Each of a cargo drone's four arms folds on a fork bolted between two deck plates 60 mm apart. Design that fork; 800 are needed a year, and one design should serve left, right, front and rear.

Datum: mid-height, x outboard, y toward the folding side.
- Hinge pin, 10 mm, at (18.4, 18.4). The arm's eye on it is 30 mm across and 40 mm high over its flanges.
- The open arm points 45° from x toward -y. Its end face, 54 mm wide, lies 14 mm from the datum. Rubber buffers on it press on the fork, and the solid faces behind them stay 1° apart.
- It folds 135°, until it lies along y.
- A hook 16 mm high grips a 10 mm sleeve at (-14.1, -21.2).
- M6 deck bolts: through that sleeve, and at (-56, -24), (-56, 23), (-10, 23).
- An antenna with an M8 stud at (-55, 4), and a 6 mm sensor barrel facing the hook.
- Three leads, up to 5 mm thick, pass through to the arm.
- Bending from the arm: 265 N m.

One design for all corners means the fork must work either way up, so I make it symmetrical about its mid-height and take the pin, sleeve, bolt and antenna holes right through.

I mill it from 6061-T6 and anodise it. A slot of 40.3 mm gives the eye 0.3 mm of play and leaves two ears 9.85 mm thick. If the pin alone took the 265 N m, its forces would act 50 mm apart: 5.3 kN on each ear, about 54 MPa of bearing pressure.

The stop face is cut 1° back from the arm's end face, so the buffers touch first. A tab beside the pin stops the folded arm. Behind the slot a tunnel 24 mm wide takes the leads, and its mouth is chamfered because they slide over that edge. A notch 17 mm high lets the hook in round the sleeve, and the sensor's bore opens into it. Pockets 7 mm deep in both deck faces save weight.

CAD program (OpenSCAD, mm):

```openscad
// Hinge fork.

$fn = 96;
eps = 0.01;

ARM_ANGLE = 45;
CLEAR = 6.6;  // M6
LEAD_IN = 0.5;
FORK_H = 60;
FORK_GAP = 40.3;
FORK_END = -66;
FORK_FRONT = -33;
PIN_D = 10;
PIN_OFF = 26;
EAR_R = 13;
STOP_X = 14;
STOP_GIVE = 1;  // degrees that the buffers leave between the stop faces of a latched arm
PIN_XY = PIN_OFF * sin(ARM_ANGLE);
FORK_BACK = PIN_XY + EAR_R;
FOLD_TAB = 42;
SLOT_FLOOR = -2;
SLOT_SIDE = -19;
// cable way
TUNNEL_Y = 4;
TUNNEL_W = 24;
TUNNEL_R = 6.5;
TUNNEL_MOUTH = 1.5;
// room for the hook
NOTCH_END = -48;
NOTCH_FLOOR = -10.5;
NOTCH_H = 17;
SENSOR_Y = -14.3;
SENSOR_D = 6;
RECESS_X = -29;
RECESS_D = 40;
RECESS_DEEP = 4;
FORK_POCKET = [[-35.5, -1], [25, 52]];  // centre, size
FORK_POCKET_DEEP = 7;
CATCH = [5, -25];
CATCH_D = 10;
FORK_BOLTS = [[-56, -24], [-56, 23], [-10, 23]];
ANTENNA_AT = [-55, 4];
SOCKET_W = 54;
SIDES = [1, -1];

function turn(p, a) = [p.x * cos(a) - p.y * sin(a), p.x * sin(a) + p.y * cos(a)];
function unit(v) = v / norm(v);

// Arc of radius r that rounds corner b between its neighbours a and c.
function fillet(a, b, c, r, steps = 16) =
    let (
        u = unit(a - b),
        v = unit(c - b),
        half = acos(u * v) / 2,
        centre = b + unit(u + v) * r / sin(half),
        start = b + u * r / tan(half) - centre,
        sweep = sign(cross(b - a, c - b)) * (180 - 2 * half)
    )
    [for (i = [0:steps]) centre + turn(start, sweep * i / steps)];

pin = [PIN_XY, PIN_XY];
catch_at = turn(CATCH, -ARM_ANGLE);
stop_top = turn([0, PIN_OFF] + turn([STOP_X, -5], -STOP_GIVE), -ARM_ANGLE);
stop_way = turn([0, 1], -ARM_ANGLE - STOP_GIVE);
stop_foot = stop_top + stop_way * (FORK_FRONT - stop_top.y) / stop_way.y;
ear = pin + turn([EAR_R, 0], -23);
tab_x = PIN_XY + PIN_OFF - SOCKET_W / 2;

module rounded_rectangle(size, r) {
    offset(r = r) square([size.x - 2 * r, size.y - 2 * r], center = true);
}

// Fillet between the side of the tab and the round ear.
module tab_fillet(r) {
    x = tab_x + r;
    y = PIN_XY + sqrt(pow(EAR_R + r, 2) - pow(x - PIN_XY, 2));
    difference() {
        polygon([[tab_x - eps, PIN_XY], pin, [x, y], [tab_x - eps, y]]);
        translate([x, y]) circle(r);
    }
}

module plan() {
    front = [FORK_END, FORK_FRONT];
    back = [FORK_END, FORK_BACK];
    tab_foot = [-4, FORK_BACK];
    tab_corner = [7, FOLD_TAB];
    tab_end = [tab_x, FOLD_TAB];

    polygon(concat(
        fillet(back, front, stop_foot, 4.5),
        [stop_foot, stop_top, ear, [tab_x, PIN_XY], tab_end],
        fillet(tab_end, tab_corner, tab_foot, 4.5),
        fillet(tab_corner, tab_foot, back, 8.5),
        fillet(tab_foot, back, front, 4.5)
    ));
    translate(pin) circle(EAR_R);
    tab_fillet(3.2);
}

// slot for the knuckle
module slot() {
    translate([SLOT_FLOOR, 0, 0]) rotate([90, 0, 90])
        linear_extrude(40)
            translate([SLOT_SIDE + 80 / 2, 0])
                rounded_rectangle([80, FORK_GAP], 6.5);
}

module tunnel() {
    translate([FORK_END - eps, TUNNEL_Y, 0]) rotate([90, 0, 90])
        linear_extrude(SLOT_FLOOR - FORK_END + 2 * eps)
            rounded_rectangle([TUNNEL_W, FORK_GAP], TUNNEL_R);
}

// the leads slide over this edge
module tunnel_mouth() {
    translate([FORK_END - eps, TUNNEL_Y, 0]) rotate([90, 0, 90])
        hull()
            for (x = SIDES, y = SIDES)
                translate([x * (TUNNEL_W / 2 - TUNNEL_R), y * (FORK_GAP / 2 - TUNNEL_R), 0])
                    cylinder(
                        h = TUNNEL_MOUTH + 2 * eps,
                        r1 = TUNNEL_R + TUNNEL_MOUTH + eps,
                        r2 = TUNNEL_R - eps
                    );
}

module notch() {
    translate([NOTCH_END + 70 / 2, NOTCH_FLOOR, 0]) rotate([90, 0, 0])
        linear_extrude(30)
            rounded_rectangle([70, NOTCH_H], 4.5);
}

module pocket() {
    translate([FORK_POCKET[0].x, FORK_POCKET[0].y, FORK_H / 2 - FORK_POCKET_DEEP])
        linear_extrude(FORK_POCKET_DEEP + eps)
            rounded_rectangle(FORK_POCKET[1], 6.5);
}

// Holes down through the whole fork.
module holes(points, d) {
    for (p = points)
        translate([p.x, p.y, -FORK_H / 2 - eps])
            cylinder(d = d, h = FORK_H + 2 * eps);
}

module lead_in(p, d) {
    translate([p.x, p.y, FORK_H / 2 - LEAD_IN])
        cylinder(h = LEAD_IN + eps, r1 = d / 2, r2 = d / 2 + LEAD_IN + eps);
}

module fork() {
    difference() {
        translate([0, 0, -FORK_H / 2]) linear_extrude(FORK_H) plan();

        slot();
        tunnel();
        tunnel_mouth();
        notch();

        translate([RECESS_X, FORK_BACK + eps, 0]) rotate([90, 0, 0])
            cylinder(d = RECESS_D, h = RECESS_DEEP + eps);
        translate([FORK_END - eps, SENSOR_Y, 0]) rotate([0, 90, 0])
            cylinder(d = SENSOR_D + 0.1, h = NOTCH_END - FORK_END + 1 + eps);

        holes(FORK_BOLTS, CLEAR);
        holes([ANTENNA_AT], 8);  // M8
        holes([pin], PIN_D);
        holes([catch_at], CATCH_D);

        for (s = SIDES)
            mirror([0, 0, s < 0 ? 1 : 0]) {
                pocket();
                lead_in(pin, PIN_D);
                lead_in(catch_at, CATCH_D);
            }
    }
}

fork();
```
